Inside the front end of a robot's aluminium forearm, a 15 mm drive tube needs its bearing held on centre, and the oil of the wrist ahead must stay out of the forearm behind; 1,500 sets are built a year. Measured back from the forearm's front face, there is a 78 mm seat 16 mm deep with a shoulder that is open to 72 mm, a 15 × 32 × 9 mm ball bearing of clearance C4 whose front is flush with the face, a 1 mm circlip on the tube behind it, and a 15 × 26 × 7 mm shaft seal that starts 2 mm behind the bearing. Two screw heads of 8.5 mm spin in place, 32 mm to either side of the axis, and reach 4.2 mm behind the face, the tube turns at up to 775 rpm, and gear forces load the bearing with about 470 N.

Everything here is round and shares one axis, so the carrier is turned from aluminium bar. Outer seat and bearing bore are cut in one holding, which keeps them concentric.

The rim is 78.09 mm across and presses into the 78 mm seat against its shoulder. Both pieces are aluminium and grow alike, so the fit stays tight when the arm runs warm, and it closes the oil's way round the outside. The press also closes the bearing bore by up to 0.025 mm, which is why the bearing has the larger clearance C4.

The rim is only 10 mm long and stands 6 mm behind the face, 1.8 mm clear of the spinning screw heads. Between them a nose of 48 mm reaches forward to the face and surrounds the bearing with 8 mm of metal. Behind the bearing follow the 26 mm seal bore, 2 mm longer than the seal to clear the circlip, and a lip with a 20 mm hole, which passes the tube and stops the seal.

The part in build123d (millimetres):

```python
"""Bearing carrier. Its axis is z, which points forward; the forearm's front face lies at z = 457 (TUBE_END)."""

from collections import namedtuple
from build123d import *

Ring = namedtuple("Ring", "bore outside width")  # bearings, seals, washers
Profile = namedtuple("Profile", "outside inside")  # a turned piece: (diameter, level) along its axis
LEAD_IN = 0.5
SHRINK = 0.09  # interference of the carrier's rim in the forearm
BALL_FIT = 0.01


def stepped(start, *steps, inside=False):
    """A shaft or bore from level start through steps (diameter, end level), with a lead-in on each outer corner."""
    points, out = [], -1 if inside else 1
    for k, (d, end) in enumerate(steps):
        before, after = (steps[i][0] if 0 <= i < len(steps) else d - 9 * out for i in (k - 1, k + 1))
        lead = d - 2 * LEAD_IN * out
        points += [(lead, start), (d, start + LEAD_IN)] if (d - before) * out > 3 * LEAD_IN else [(d, start)]
        points += [(d, end - LEAD_IN), (lead, end)] if (d - after) * out > 3 * LEAD_IN else [(d, end)]
        start = end
    return points


def bored(start, *steps):
    return stepped(start, *steps, inside=True)


WHEEL_4 = 129
ROLL_RIM = (WHEEL_4 - 10, WHEEL_4 + 10)
TUBE_END = 457
TUBE_BEARING = Ring(15, 32, 9)
CARRIER_SEAL = Ring(15, 26, 7)
SPINDLE_SEAL = Ring(15, 32, 7)  # beside the tube's rear bearing, far behind this part
TUBE_BEARINGS = (ROLL_RIM[0] + SPINDLE_SEAL.width + 1, TUBE_END - TUBE_BEARING.width)  # the drive tube floats in the rear one
CARRIER_D, CARRIER_BACK, CARRIER_SEAL_LEVEL, CARRIER_START = 78, TUBE_END - 16, TUBE_END - 18, TUBE_END - 21
CARRIER_FRONT = TUBE_END - 6  # its rim stands back from the side shafts' screws
CARRIER = Profile(stepped(CARRIER_START, (50, CARRIER_BACK), (CARRIER_D + SHRINK, CARRIER_FRONT), (48, TUBE_END)),
                  bored(CARRIER_START, (20, CARRIER_SEAL_LEVEL), (CARRIER_SEAL.outside, TUBE_BEARINGS[1]), (TUBE_BEARING.outside - BALL_FIT, TUBE_END)))


def half_section(profile):
    outside, inside = profile
    inside = inside or [(0, outside[0][1]), (0, outside[-1][1])]
    with BuildSketch(Plane.XZ) as section:
        with BuildLine():
            Polyline(*dict.fromkeys((d / 2, z) for d, z in [*outside, *inside[::-1]]), close=True)
        make_face()
    return section.sketch


with BuildPart() as carrier:
    revolve(half_section(CARRIER), Axis.Z)

result = carrier.part
```
